A hotel delivery robot needs a removable back panel that covers its wiring and opens for service; 3,000 a year. Measure from the floor midway between the drive wheels, with y forward. The panel continues the side shells' surface, about 268 to 275 mm behind the origin, from z = 90 up to a bevelled shoulder at z = 852 to 877, under the head. The side shells end at seams, 55 degrees to x, through x = ±160, y = -246, and have ribs at x = ±151 whose faces lie 11 mm inside the surface. Four M5 threaded pillars end at x = ±125, y = -245, z = 505 and 768. Two rubber grommets with 8 mm bores sit at x = ±18, z = 126, in a plate whose back is at y = -266. Switches and a charging socket, 52 × 21 mm together around z = 210, must stay reachable. Staff wipe it with damp cloths.

The panel has to come off often and still line up with its neighbours. I mould it in ABS with a 3 mm wall and paint it, since one shot then forms the surface, pegs and screw seats. Two pegs enter the grommets and locate the foot, so only four screws are needed. The pegs are 7.6 mm at the tip and thicken with 2 degrees of draft, so they tighten in the 8 mm bores, and they are cored to avoid sink marks. At each pillar a 13 mm cup sinks the screw's head, with a 3 mm floor that lands on the pillar. Four level ribs, 8 mm high, stiffen the broad back. An upright rib near each edge meets the side shell's rib, so the 1 mm seam doesn't show the inside. The switch opening is 58 × 25 mm, with an air slot under it. Two notches in each seam give a tool a grip.

The part in CadQuery (millimetres):

```python
"""Rear shell."""

import math
import cadquery as cq

WALL = 3
SEAM = 1
FULLNESS = 3.3  # of the plan: 2 is an ellipse
SKIN = [  # height, half width, back, front
    (70, 223, -271, 270), (200, 227, -274, 274), (330, 229, -275, 275), (460, 229, -275, 274), (590, 228, -274, 271),
    (720, 226, -272, 264), (820, 224, -269, 253), (895, 221, -266, 237), (970, 205, -262, 208)]
SHOULDER = [  # y, height of the bevel's outer edge, height of the bevel
    (-300, 852, 25), (-30, 852, 24), (25, 897, 22), (84, 945, 13), (160, 892, 4), (300, 880, 3)]
SHELL_FOOT = 90
REAR_SEAM_X, REAR_SEAM_Y, REAR_SEAM_ANGLE = 160, -246, 55
LAP_X, LAP_DEPTH, LAP_Z = 151, 11, (130, 200, 330, 460, 590, 720, 830)  # ribs that meet behind each rear seam
SHELL_RIBS_Z, SHELL_RIB_H, SHELL_RIB_T = (300, 400, 620, 720), 8, 1.8
REAR_SCREWS_Z, REAR_CUP_D = (505, 768), 13
PORT_Z, PORT_W, PORT_H, VENT_Z, VENT_W, VENT_H = 210, 58, 25, 182, 80, 4
PRY_NOTCHES_Z, PRY_NOTCH_D = (330, 560), 9
PEG, PEG_D = (18, -256, 126), 8  # tip of the pegs that hold the rear shell's foot
HOOD_Z, HOOD_TILT = 983, 19
HOOD = cq.Plane(  # the plane in which hood and head shell meet
    (0, 0, HOOD_Z), (1, 0, 0), (0, math.sin(math.radians(HOOD_TILT)), math.cos(math.radians(HOOD_TILT))))
NECK_TOP = dict(half=181, back=-215, front=242, full_back=2.8, full_front=3.6, taper=0.05)
NECK_FOOT = dict(half=204, back=-240, front=247, full_back=3.1, full_front=3.8, taper=0.09)
NECK_Z = 860
POST = 20
REAR_POST = (125, -165)
DRAFT = 0.6
UP = cq.Vector(0, 0, 1)


def tan(degrees):
    return math.tan(math.radians(degrees))


def polar(radius, degrees, centre=(0, 0)):
    return centre[0] + radius * math.cos(math.radians(degrees)), centre[1] + radius * math.sin(math.radians(degrees))


def both_sides(points):
    return [(side * x, *rest) for x, *rest in points for side in (-1, 1)]


def plan(half, back, front, full_back=FULLNESS, full_front=FULLNESS, taper=0, count=32):
    """Points and outward normals round a rounded plan, from the middle of the left side."""
    def point(turn):
        s, c = math.sin(turn), math.cos(turn)
        n = full_front if c > 0 else full_back
        r = (abs(s) ** n + abs(c) ** n) ** (-1 / n)
        y = r * abs(c) * (front if c > 0 else back)
        return cq.Vector(-(half + taper * y) * r * s, y, 0)
    turns = [2 * math.pi * (k / count + 0.25) for k in range(count)]
    return [(point(t), (point(t + 0.01) - point(t - 0.01)).cross(UP).normalized()) for t in turns]


def ring(points):
    spline = cq.Edge.makeSpline(points, periodic=True, parameters=list(range(len(points) + 1)))
    return cq.Wire.assembleEdges([spline])


def between(table, at):
    """The row of a table at a value of its first column."""
    a, b = next(((a, b) for a, b in zip(table, table[1:]) if at <= b[0]), table[-2:])
    return [p + (q - p) * (at - a[0]) / (b[0] - a[0]) for p, q in zip(a[1:], b[1:])]


def skin(inset=0):
    """The column, or what lies so far inside its surface."""
    plans, rings = [plan(*row[1:]) for row in SKIN], []
    for k, row in enumerate(SKIN):
        lo, hi = max(k - 1, 0), min(k + 1, len(SKIN) - 1)
        leans = [(b[0] - a[0]).dot(a[1]) / (SKIN[hi][0] - SKIN[lo][0]) for a, b in zip(plans[lo], plans[hi])]
        rings.append(ring([p - n * (inset * math.hypot(1, lean)) + UP * row[0] for (p, n), lean in zip(plans[k], leans)]))
    return cq.Solid.makeLoft(rings)


def skin_y(x, z):
    """Where the back of the column lies."""
    half, back, _ = between(SKIN, z)
    return back * (1 - (abs(x) / half) ** FULLNESS) ** (1 / FULLNESS)


def shoulder(inset=0):
    """All that lies under the bevel which runs round the head and up to the ears."""
    outer, inner = [], []
    cone = [(a + UP * NECK_Z, HOOD.toWorldCoords(b))
            for (a, _), (b, _) in zip(plan(**NECK_FOOT, count=96), plan(**NECK_TOP, count=96))]
    for (p, n), (a, b) in zip(plan(*between(SKIN, SHOULDER[0][1]), count=96), cone):
        z, height = (sum(values) / 9 for values in zip(*[between(SHOULDER, p.y + step) for step in range(-20, 21, 5)]))
        climb = (between(SHOULDER, p.y + 20)[0] - between(SHOULDER, p.y - 20)[0]) / 40
        lean = (between(SKIN, SHOULDER[0][1])[0] - between(SKIN, z)[0]) * 1.2
        rise = height / max((p - a - (b - a) * ((z + height - a.z) / (b - a).z)).dot(n) - lean, 8)
        z -= inset * math.hypot(1, rise, climb) + lean * rise
        outer.append(p + n * 10 + UP * (z - 10 * rise))
        inner.append(p - n * 52 + UP * (z + 52 * rise))
    foot = [cq.Vector(p.x * 1.1, p.y * 1.3, 0) for p in outer]
    top = [cq.Vector(p.x * 0.8, p.y * 0.8, 1100) for p in inner]
    return cq.Solid.makeLoft([ring(foot), ring(outer), ring(inner), ring(top)], True)


def column(inset=0):
    return cq.Workplane(obj=skin(inset)).intersect(cq.Workplane(obj=shoulder(inset)))


def neck(inset=0):
    """The cone of the head, run on past the hood's plane."""
    top, feet, heads = HOOD.origin + HOOD.zDir * 30, [], []
    for (a, n), (b, m) in zip(plan(**NECK_FOOT), plan(**NECK_TOP)):
        a, b = a + UP * NECK_Z, HOOD.toWorldCoords(b)
        tangent = HOOD.toWorldCoords(UP.cross(m)) - HOOD.origin
        a, b = a - UP.cross(n).cross(b - a).normalized() * inset, b - tangent.cross(b - a).normalized() * inset
        feet.append(a + (b - a) * ((NECK_Z - a.z) / (b - a).z))
        heads.append(a + (b - a) * ((top - a).dot(HOOD.zDir) / (b - a).dot(HOOD.zDir)))
    return cq.Workplane(obj=cq.Solid.makeLoft([ring(feet), ring(heads)], True))


def behind_rear_seams(gap=0):
    on_seam = polar(gap, 90 - REAR_SEAM_ANGLE, (REAR_SEAM_X, REAR_SEAM_Y))
    right = [polar(-200, -REAR_SEAM_ANGLE, on_seam), polar(80, -REAR_SEAM_ANGLE, on_seam)]
    return cq.Workplane("XY").polyline([*right, *[(-x, y) for x, y in right[::-1]]]).close().extrude(1100)


def draft_pins(seats, diameter, length, draft):
    """Round bosses or core pins that grow from their seats toward the back."""
    pins = [cq.Solid.makeCone(diameter / 2, diameter / 2 + length * tan(draft), length, cq.Vector(*seat), cq.Vector(0, -1, 0))
            for seat in seats]
    return cq.Workplane(obj=cq.Compound.makeCompound(pins))


def ribs(root, tip, height, width, places):
    """Drafted blades that stand on the back at places (z, x), from one depth to another."""
    return (
        cq.Workplane("ZX", origin=(0, -root, 0))
        .pushPoints(places)
        .rect(height, width)
        .extrude(root - tip, taper=DRAFT)
    )


REAR_STANDOFF = 70
REAR_SEATS = [(x, REAR_POST[1] - POST / 2 - REAR_STANDOFF, z) for x in (-REAR_POST[0], REAR_POST[0]) for z in REAR_SCREWS_Z]

# all above the shell's lower edge, which is drafted toward the inside
above_foot = (
    cq.Workplane(cq.Plane((0, -230, SHELL_FOOT), (1, 0, 0), (0, -tan(DRAFT), 1)))
    .rect(1400, 1400)
    .extrude(1100)
)

# where the rear shell's edge rib lands on the side shell's
lap_line = [(skin_y(LAP_X, z) + LAP_DEPTH, z) for z in LAP_Z]
landing = (
    cq.Workplane("YZ", origin=(-200, 0, 0))
    .polyline([*lap_line, (-300, LAP_Z[-1]), (-300, LAP_Z[0])])
    .close()
    .extrude(400)
)
mid_wall = cq.Workplane(obj=skin(WALL / 2))

shell = (
    column()
    .intersect(behind_rear_seams(-SEAM / 2))
    .cut(column(WALL))
    .intersect(above_foot)
    .cut(neck(-SEAM))
)

# screw cups
shell = (
    shell
    .union(draft_pins(REAR_SEATS, REAR_CUP_D + 4, 35, 1.5).intersect(mid_wall))
    .cut(draft_pins([(x, y - WALL, z) for x, y, z in REAR_SEATS], REAR_CUP_D, 35, 1.5))
    .cut(draft_pins(REAR_SEATS, 5.6, 5, -1))
)

for z, width, height in ((PORT_Z, PORT_W, PORT_H), (VENT_Z, VENT_W, VENT_H)):  # service port and air outlet
    inside = cq.Sketch().rect(width + 0.6, height + 0.6).vertices().fillet(height / 4 + 0.3)
    outside = cq.Sketch().rect(width, height).vertices().fillet(height / 4)
    shell = shell.cut(
        cq.Workplane("XZ", origin=(0, -262, z))
        .placeSketch(inside, outside.moved(cq.Location(cq.Vector(0, 0, 16))))
        .loft(ruled=True)
    )

pry_notches = both_sides([(REAR_SEAM_X - 2, REAR_SEAM_Y + 8, z) for z in PRY_NOTCHES_Z])
shell = shell.cut(draft_pins(pry_notches, PRY_NOTCH_D + 0.6, 16, -1))

cross_ribs = ribs(275, 245, SHELL_RIB_T, 220, [(z, 0) for z in SHELL_RIBS_Z])
shell = shell.union(cross_ribs.intersect(mid_wall).cut(cq.Workplane(obj=skin(WALL + SHELL_RIB_H))))

lap_ribs = ribs(253, 228, LAP_Z[-1] - LAP_Z[0] - 4, SHELL_RIB_T, [((LAP_Z[0] + LAP_Z[-1]) / 2, x) for x in (-LAP_X, LAP_X)])
shell = shell.union(lap_ribs.intersect(landing).intersect(mid_wall))

shell = (
    shell
    .union(draft_pins(both_sides([PEG]), PEG_D - 0.4, 20, 2).intersect(mid_wall))
    .cut(draft_pins(both_sides([PEG]), PEG_D - 3, 13.5, -DRAFT))
)

result = shell
```
